Pressure housing and slideway of a two-jaw self-centring power vise. Heights from its underside, x along the jaws, origin on the axis.
- Piston 79.8 mm diameter; top face travels from 13 to 27; 30 bar on either side
- Wedge: stem 23.98 diameter, sealed and guided; head 60 × 17.5, underside travelling from 35.8 to 49.8; two ears 6.98 thick in x, 11 high, reaching y ±23.5, must guide it within 0.02
- Two jaw feet, 34.94 wide, 22.96 high, slide at height 38.5; each loaded by 9.6 kN, 66.5 above that
- Guide plates seat at 61.5: M8 at (±41, ±23.3), M6 at (±8.5, ±22.5), 4 mm dowels at (±24.5, ±22)
- Bottom cover: spigot 79.96 × 5.5; at radius 45.5, eight M5, 14° and 42° from ±x, and a 4 mm dowel at 208°; its 3 mm way for the opening air meets the body at radius 44.5, -28°
- Fixture: four M6 at (±26, ±37.5), from above
- Two G1/8 ports for the cylinder, and one M8 × 1 for purge air at 0.5 to 1 bar round the wedge
- Proximity switches: a bracket at each end in x, on two M4 12 apart; accessories: two M5 33 apart on each side in y
- Outside within 130 × 105
- 300 a year

The same piece must hold pressure and guide hard sliding steel, so I choose 16MnCr5: turned and milled from bar, case-hardened in slideway and guides, then ground. At 300 a year a casting pattern gains little, since nearly every face is machined.

The bore is 80 mm. Its roof lies between heights 27 and 35.5, which gives 8.5 mm for the stem's guide and seal groove. A relief 2 mm wide at the top of the bore lets the grinding wheel run out.

The slideway is 35 mm wide. A pocket 3 mm deep in its floor leaves 0.3 mm under the lowered wedge. Slots 7 mm wide in the walls guide the ears with 0.02 mm of play.

Both G1/8 ports enter a 110 mm collar. One air way comes down through the roof. The other runs down the wall, 3 mm clear of the bore, so the piston seal never crosses a hole. Through a fixing hole the wall still has 5.4 mm of steel: 3 × 40 / 5.4 = 22 MPa.

CAD program (FreeCAD, mm):

```python
"""Body."""

import math
import FreeCAD as App
import Part
from FreeCAD import Vector

BORE_D = 80
STEM_D = 24
TRAVEL = 14  # of the piston
CLEAR = 0.3  # between faces that pass without touching
EDGE = 0.3  # chamfer at seams and at the mouths of holes
LEAD_IN = 0.5  # chamfer on outer edges and where pieces go together
MOUTH_L, MOUTH_W = 2.5, 0.8  # the bore's lead-in, which opens wider than the fitted rings of piston and cover
RELIEF_W, RELIEF_H = 2, 0.3  # run-out of the grinding wheel
G18 = 9.728  # G1/8 of ISO 228
COARSE = {4: (0.7, 3.3), 5: (0.8, 4.2), 6: (1, 5), 8: (1.25, 6.8), 10: (1.5, 8.5), G18: (0.907, 8.8)}
FINE = {8: (1, 7)}
CLEARANCE = {5: 5.5, 6: 6.6, 8: 9, 10: 11}  # ISO 273 medium, which clears the fillet under the head
COUNTERBORE = {5: (9.5, 5.5), 6: (11, 6.5), 8: (13.5, 8.2), 10: (17, 5.5)}  # diameter, depth; the M10 head is only half sunk
REAM_STOCK, REAM_SPARE = 0.2, 0.6  # the drill is so much smaller, and goes so much deeper, than the reamer
CYLINDER_D = 104
COLLAR_D = 110
FLATS = 93
COLLAR_Z = 24
LEDGE_Z = 37
LEDGE_CHAMFER = 0.8
LEDGE_RUN_OUT = 2  # the chamfer ends this far from the guide block
BLOCK_W = 62
BODY_H = 61.5
SLIDE_W = 35
FLOOR_Z = 38.5
SCALLOP_R, SCALLOP_Y = 6, 32.5  # beside the fixing screws
FIXING_M, FIXING_X, FIXING_Y = 6, 26, 37.5  # the user's four screws
CABLE_R, CABLE_X = 6, 53.3  # groove for the cable of a proximity switch
SEAT_X, SEAT_H = 48, 10  # flat for the switch's bracket
SEAT_M, SEAT_PITCH = 4, 12
SIDE_M, SIDE_PITCH, SIDE_Z, SIDE_SINK = 5, 33, 55.5, 0.9  # countersunk threads for accessories
SEAT_DEPTH, SIDE_DEPTH = 4.4, 7
POCKET_L, POCKET_W, POCKET_H, POCKET_R = 64, 20, 3, 6  # packed with grease, which the wedge's head and ears dip into at each closing
CROSS_POCKET_L, CROSS_POCKET_R = SLIDE_W - 2 * CLEAR, 3  # for the roots of the ears
POCKET_D = 29  # room round the stem's lead-in
WAY_D = 3  # air ways
PORT_Z, PORT_SPOT_D, PORT_SINK = 32, 15, 0.8  # both working ports lie in the collar, for studs of DIN 3852-2
PORT_DEPTH = 10.5  # 8.5 of full thread, and the tap's lead
CLOSE_ANGLE, CLOSE_WAY_R = 28, 36  # its way comes down through the roof
OPEN_ANGLE, OPEN_WAY_R = -28, 44.5  # its way runs down the wall and through the bottom cover, so that no hole breaks the bore
PURGE_ANGLE, PURGE_Z, PURGE_M = 156, 32.5, 8
PURGE_SPOT_D, PURGE_SINK, PURGE_DEPTH, PURGE_WAY_R = 13, 2.7, 8.5, 20
SPIGOT_H = 5.5
BASE_M = 5
BASE_DEPTH = 9.5
BASE_R, BASE_ANGLES = 45.5, (14, 42)  # screws in each quarter
CLOCK_ANGLE = 208  # of the cover's dowel
PISTON_T = 7.5
ROOF_Z = SPIGOT_H + PISTON_T + TRAVEL
STEM_GROOVE = (27.2, 2.6, ROOF_Z + 3.8)
EAR_W = 7
EAR_Y = 23.5
PLATE_M = 8
PLATE_DEPTH = 13
PLATE_SCREW_X, PLATE_SCREW_Y = 41, 23.3
LID_M = 6
LID_DEPTH = 11
LID_SCREW_X = 8.5
LID_SCREW_Y = 22.5
DOWEL_IN = 7
DOWEL_TIGHT = 3.98
DOWEL_HARD = 3.99  # ground in the slideway's walls, whose hard case bears only a light press
DOWEL_X, DOWEL_Y = 24.5, 22
X, Y, Z = Vector(1, 0, 0), Vector(0, 1, 0), Vector(0, 0, 1)
FLIP = App.Rotation(X, 180)


def polar(radius, angle):
    return radius * math.cos(math.radians(angle)), radius * math.sin(math.radians(angle))


def quarters(x, y):
    return [(x, y), (-x, y), (-x, -y), (x, -y)]


def radial(angle, radius, z):
    """A place on the body's round side, with its z pointing outward."""
    turn = App.Placement(Vector(0, 0, 0), App.Rotation(Z, angle))
    return turn * App.Placement(Vector(radius, 0, z), App.Rotation(Y, 90))


def placed(shape, place):
    return shape.transformed(place.toMatrix())


FIXINGS = quarters(FIXING_X, FIXING_Y)
BASE_SCREWS = [spot for angle in BASE_ANGLES for spot in quarters(*polar(BASE_R, angle))]
CLOCK_DOWEL = polar(BASE_R, CLOCK_ANGLE)
PLATE_SCREWS = quarters(PLATE_SCREW_X, PLATE_SCREW_Y)
LID_SCREWS = quarters(LID_SCREW_X, LID_SCREW_Y)
DOWELS = quarters(DOWEL_X, DOWEL_Y)
OPEN_WAY = polar(OPEN_WAY_R, OPEN_ANGLE)
PORT_R = COLLAR_D / 2 - PORT_SINK
PURGE_R = COLLAR_D / 2 - PURGE_SINK


def turned(points):
    """A solid of revolution about z, from points (radius, z)."""
    corners = [Vector(r, 0, z) for r, z in points]
    return Part.Face(Part.makePolygon(corners + corners[:1])).revolve(Vector(0, 0, 0), Z, 360)


def drilled(d, depth):
    """A plain hole down from the origin."""
    return Part.makeCylinder(d / 2, depth, Vector(0, 0, -depth))


def stepped(d, depth, core_d, core_z, mouth=EDGE):
    """A hole down from the origin with a deeper core, and with a chamfer at its mouth."""
    return turned([(0, 0), (d / 2 + mouth, 0), (d / 2, -mouth), (d / 2, -depth),
                   (core_d / 2, -depth), (core_d / 2, -core_z), (0, -core_z)])


def core_depth(d, depth, spare=3, series=COARSE):
    """Depth of the tap drill, which goes some pitches past the thread."""
    return round(depth + spare * series[d][0] + 0.05, 1)


def tapped(d, depth, spare=3, series=COARSE, mouth=EDGE):
    return stepped(d, depth, series[d][1], core_depth(d, depth, spare, series), mouth)


def reamed(d, depth):
    return stepped(d, depth, round(d - REAM_STOCK, 1), depth + REAM_SPARE)


def flatted(d, width, z, height):
    """A round bar along z with two flats, width apart in y."""
    r, y = d / 2, width / 2
    x = math.sqrt(r ** 2 - y ** 2)
    a, b, c, e = Vector(x, -y, z), Vector(x, y, z), Vector(-x, y, z), Vector(-x, -y, z)
    outline = Part.Wire([
        Part.Arc(a, Vector(r, 0, z), b).toShape(),
        Part.LineSegment(b, c).toShape(),
        Part.Arc(c, Vector(-r, 0, z), e).toShape(),
        Part.LineSegment(e, a).toShape(),
    ])
    return Part.Face(outline).extrude(Vector(0, 0, height))


def ear_slot(z, height):
    r = EAR_W / 2
    a, b, c, e = Vector(r, -EAR_Y, z), Vector(r, EAR_Y, z), Vector(-r, EAR_Y, z), Vector(-r, -EAR_Y, z)
    outline = Part.Wire([
        Part.LineSegment(a, b).toShape(),
        Part.Arc(b, Vector(0, EAR_Y + r, z), c).toShape(),
        Part.LineSegment(c, e).toShape(),
        Part.Arc(e, Vector(0, -EAR_Y - r, z), a).toShape(),
    ])
    return Part.Face(outline).extrude(Vector(0, 0, height))


def rounded_box(length, width, height, radius, z):
    box = Part.makeBox(length, width, height, Vector(-length / 2, -width / 2, z))
    return box.makeFillet(radius, [e for e in box.Edges if abs(e.CenterOfMass.z - z - height / 2) < 1e-4])


def edges_at(shape, z):
    return [e for e in shape.Edges if abs(e.CenterOfMass.z - z) < 1e-4]


# collar, cylinder and guide block
collar = flatted(COLLAR_D, FLATS, COLLAR_Z, LEDGE_Z - COLLAR_Z)
collar = collar.makeChamfer(LEDGE_CHAMFER, edges_at(collar, LEDGE_Z))
collar = collar.makeChamfer(LEAD_IN, [e for e in edges_at(collar, COLLAR_Z) if isinstance(e.Curve, Part.Circle)])
run_out = flatted(COLLAR_D, BLOCK_W + 2 * LEDGE_RUN_OUT, LEDGE_Z - LEDGE_CHAMFER, LEDGE_CHAMFER)

cable = Part.makeCylinder(CABLE_R, COLLAR_Z, Vector(CABLE_X, 0, 0))
cylinder = flatted(CYLINDER_D, FLATS, 0, COLLAR_Z)
cylinder = cylinder.cut(cable).cut(cable.rotated(Vector(0, 0, 0), Z, 180))
cylinder = cylinder.makeChamfer(EDGE, edges_at(cylinder, 0))

block = flatted(COLLAR_D, BLOCK_W, LEDGE_Z, BODY_H - LEDGE_Z)
for x, y in quarters(FIXING_X, SCALLOP_Y):
    block = block.cut(Part.makeCylinder(SCALLOP_R, BODY_H - LEDGE_Z, Vector(x, y, LEDGE_Z)))

body = collar.fuse(run_out).removeSplitter()
body = body.fuse(cylinder).removeSplitter()
body = body.fuse(block).removeSplitter()

# slideway, the slots for the wedge's ears in its walls, and the wedge's pocket in its floor
top = FLOOR_Z - POCKET_H
body = body.cut(Part.makeBox(2 * COLLAR_D, SLIDE_W, BODY_H, Vector(-COLLAR_D, -SLIDE_W / 2, FLOOR_Z)))
body = body.cut(ear_slot(top, BODY_H)).removeSplitter()
body = body.makeChamfer(EDGE, edges_at(body, BODY_H))
pocket = rounded_box(POCKET_L, POCKET_W, POCKET_H, POCKET_R, top)
pocket = pocket.fuse(rounded_box(POCKET_W, CROSS_POCKET_L, POCKET_H, CROSS_POCKET_R, top))
pocket = pocket.fuse(Part.makeCylinder(POCKET_D / 2, POCKET_H, Vector(0, 0, top))).removeSplitter()
body = body.cut(pocket).removeSplitter()

# cylinder bore, and the stem's guide with its seal groove
bore, stem = BORE_D / 2, STEM_D / 2
body = body.cut(turned([
    (0, 0), (bore + MOUTH_W, 0), (bore, MOUTH_L), (bore, ROOF_Z - RELIEF_W), (bore + RELIEF_H, ROOF_Z - RELIEF_W), (bore + RELIEF_H, ROOF_Z),
    (stem + EDGE, ROOF_Z), (stem, ROOF_Z + EDGE), (stem, top - EDGE), (stem + EDGE, top), (0, top)]))
groove_d, groove_w, groove_z = STEM_GROOVE
body = body.cut(Part.makeCylinder(groove_d / 2, groove_w, Vector(0, 0, groove_z - groove_w / 2)))

# seats for the proximity switches and threads for accessories
for angle in (0, 180):
    place = radial(angle, SEAT_X, COLLAR_Z - SEAT_H / 2)
    seat = Part.makeBox(SEAT_H, BLOCK_W, SEAT_H, Vector(-SEAT_H / 2, -BLOCK_W / 2, 0))
    body = body.cut(placed(seat, place)).removeSplitter()
    for y in (-SEAT_PITCH / 2, SEAT_PITCH / 2):
        body = body.cut(placed(tapped(SEAT_M, SEAT_DEPTH, 1.5).translated(Vector(0, y, 0)), place))
for angle in (90, 270):
    place = radial(angle, BLOCK_W / 2, SIDE_Z)
    for y in (-SIDE_PITCH / 2, SIDE_PITCH / 2):
        body = body.cut(placed(tapped(SIDE_M, SIDE_DEPTH, mouth=SIDE_SINK).translated(Vector(0, y, 0)), place))

# holes from above
for x, y in FIXINGS:
    body = body.cut(drilled(*COUNTERBORE[FIXING_M]).translated(Vector(x, y, LEDGE_Z)))
    body = body.cut(drilled(CLEARANCE[FIXING_M], LEDGE_Z).translated(Vector(x, y, LEDGE_Z)))
for spots, hole in (
    (PLATE_SCREWS, tapped(PLATE_M, PLATE_DEPTH)),
    (LID_SCREWS, tapped(LID_M, LID_DEPTH)),
    (DOWELS, reamed(DOWEL_HARD, DOWEL_IN)),
):
    for x, y in spots:
        body = body.cut(hole.translated(Vector(x, y, BODY_H)))

# holes from below
for x, y in BASE_SCREWS:
    body = body.cut(placed(tapped(BASE_M, BASE_DEPTH), App.Placement(Vector(x, y, 0), FLIP)))
body = body.cut(placed(reamed(DOWEL_TIGHT, DOWEL_IN), App.Placement(Vector(*CLOCK_DOWEL, 0), FLIP)))

# G1/8 ports and their ways: the one at the front opens the jaws, the one at the back closes them
for angle in (OPEN_ANGLE, CLOSE_ANGLE):
    place = radial(angle, PORT_R, PORT_Z)
    body = body.cut(placed(Part.makeCylinder(PORT_SPOT_D / 2, 2 * PORT_SINK), place))
    body = body.cut(placed(tapped(G18, PORT_DEPTH, 1.5), place))
body = body.cut(drilled(WAY_D, PORT_Z).translated(Vector(*OPEN_WAY, PORT_Z)))
body = body.cut(placed(drilled(WAY_D, PORT_R - CLOSE_WAY_R + WAY_D), radial(CLOSE_ANGLE, PORT_R, PORT_Z)))
body = body.cut(drilled(WAY_D, PORT_Z - ROOF_Z).translated(Vector(*polar(CLOSE_WAY_R, CLOSE_ANGLE), PORT_Z)))

# purge port, M8x1, and its way into the wedge's pocket
place = radial(PURGE_ANGLE, PURGE_R, PURGE_Z)
body = body.cut(placed(Part.makeCylinder(PURGE_SPOT_D / 2, 2 * PURGE_SINK), place))
body = body.cut(placed(tapped(PURGE_M, PURGE_DEPTH, 1.5, FINE), place))
body = body.cut(placed(drilled(WAY_D, PURGE_R - PURGE_WAY_R + WAY_D), place))
body = body.cut(drilled(WAY_D, top - PURGE_Z).translated(Vector(*polar(PURGE_WAY_R, PURGE_ANGLE), top)))

result = body
Part.show(result)
```
